- Datum: the running face of a bronze bush, z = 0, with the rotor shaft standing up through it.
- The part joins a toy drone's rotor shaft to its propeller, and rests on the bush when the rotor stands still.
- Shaft: hardened steel, 1.5 mm up to z = 2.6, then tapering to 1.4 mm at z = 2.9 and knurled above that, up to its end at z = 6.9. When the part is fully home on the shaft, the rotor must keep its set end play.
- Propeller: its socket runs from z = 5.2 to 13.2. At the top it is 4.5 mm round with flats 3.5 mm apart, and it widens downward by 0.6° a side. It bears on the part's top at z = 13.2.
- A 1.7 mm tapping screw comes down from the propeller, 5 mm deep.
- A shell surrounds the bush, its hole widening to 5.8 mm at z = 0.
- Torque 10.5 mN·m at most, pull 0.5 N, speed 5,700 rpm.
- 800,000 a year.

Acetal runs well on bronze and moulds to close sizes, so one injection moulding can be coupling and thrust face together.

The bore is blind. Pressed on until the shaft's end meets its floor at 6.9 mm, the sleeve sets the end play without a gauge. The floor is 0.8 mm thick and separates the shaft from the screw's 1.25 mm pilot above.

The bore follows the shaft's step: 1.48 mm for the first 3.1 mm, then 1.38 mm. The full shaft diameter thus supports the sleeve near the bush, and the knurl above carries the torque. That is 10.5/0.7 = 15 N round the shaft, under 1 MPa over 3.8 mm of length.

Outside, two flats 3.4 mm apart at the top drive the propeller and widen by 0.6° a side, as the socket does.

A gate mark on the running face would eat the end play. I gate on a flat cut into the side of the 4.6 mm foot, 1.8 mm from the axis, where a small vestige touches neither bush nor shell.

The model, in build123d:

```python
"""Drive sleeve."""

import math
from build123d import *

DRAFT = 0.6
CUT = Mode.SUBTRACT
SCREW_PILOT = 1.25
KNURL_GRIP = 0.02
SHAFT_D = 1.5
SHAFT_END_D, SHAFT_END_L = 1.4, 4  # stepped down well inside the sleeve, so that the upper knurl passes through the bushes
PRESS_FLOOR = 0.8  # thickness of the bore's floor; the sleeve is pressed on until the shaft's end meets it
SLEEVE_D, SLEEVE_FLATS, SLEEVE_L, SLEEVE_FOOT, SLEEVE_BORE = 4.6, 3.4, 13.2, 2.4, 6.9
SLEEVE_GATE_FLAT = 1.8  # from the axis to a flat on the foot, on which the gate's vestige clears bush and shell


def lean(height, draft=DRAFT):
    return abs(height) * math.tan(math.radians(draft))


def post(d, root, tip, at=(0, 0), draft=DRAFT, mode=Mode.ADD):
    """A boss, pin or cored hole along z, d across at its tip and wider toward its root."""
    plane = Plane((*at, root), x_dir=(0.6, 0.8, 0), z_dir=(0, 0, tip - root))
    high = abs(tip - root)
    add(Solid.make_cone(d / 2 + lean(high, draft), d / 2, high, plane) if draft else Solid.make_cylinder(d / 2, high, plane), mode=mode)


def block(x0, x1, y0, y1, root, tip, draft=DRAFT, corner=0, mode=Mode.ADD):
    """A rib, pad or pocket along z, of these sizes at its tip and wider toward its root."""
    grow = lean(tip - root, draft)
    plane = Plane(((x0 + x1) / 2, (y0 + y1) / 2, root), x_dir=(1, 0, 0), z_dir=(0, 0, tip - root))
    base = Face.make_rect(abs(x1 - x0) + 2 * grow, abs(y1 - y0) + 2 * grow, plane)
    if corner:
        base = base.fillet_2d(corner + grow, base.vertices())
    add(Solid.extrude_taper(base, (0, 0, tip - root), draft) if draft else Solid.extrude(base, (0, 0, tip - root)), mode=mode)


def flatted_post(play, root, tip):
    """The sleeve's driving end, or with play its socket in the propeller."""
    with BuildPart() as drive:
        post(SLEEVE_D - 0.2 + play, root, tip)
        block(-SLEEVE_D, SLEEVE_D, -(SLEEVE_FLATS + play) / 2, (SLEEVE_FLATS + play) / 2, root, tip, mode=Mode.INTERSECT)
    return drive.part


with BuildPart() as sleeve:
    post(SLEEVE_D, 0, SLEEVE_FOOT, draft=0)
    block(-SLEEVE_D, SLEEVE_D, -SLEEVE_D, -SLEEVE_GATE_FLAT, 0, SLEEVE_FOOT, mode=CUT)
    add(flatted_post(0, SLEEVE_FOOT, SLEEVE_L))
    chamfer(sleeve.edges().group_by(Axis.Z)[-1], 0.3)
    post(SHAFT_END_D - KNURL_GRIP, 0, SLEEVE_BORE, draft=0, mode=CUT)
    post(SHAFT_D - KNURL_GRIP, 0, SLEEVE_BORE - SHAFT_END_L + 0.2, draft=0, mode=CUT)  # bears on the shaft's full diameter
    post(SHAFT_D - KNURL_GRIP, 0, 0.3, draft=30, mode=CUT)
    post(SCREW_PILOT, SLEEVE_L, SLEEVE_BORE + PRESS_FLOOR, draft=0, mode=CUT)

result = sleeve.part
```
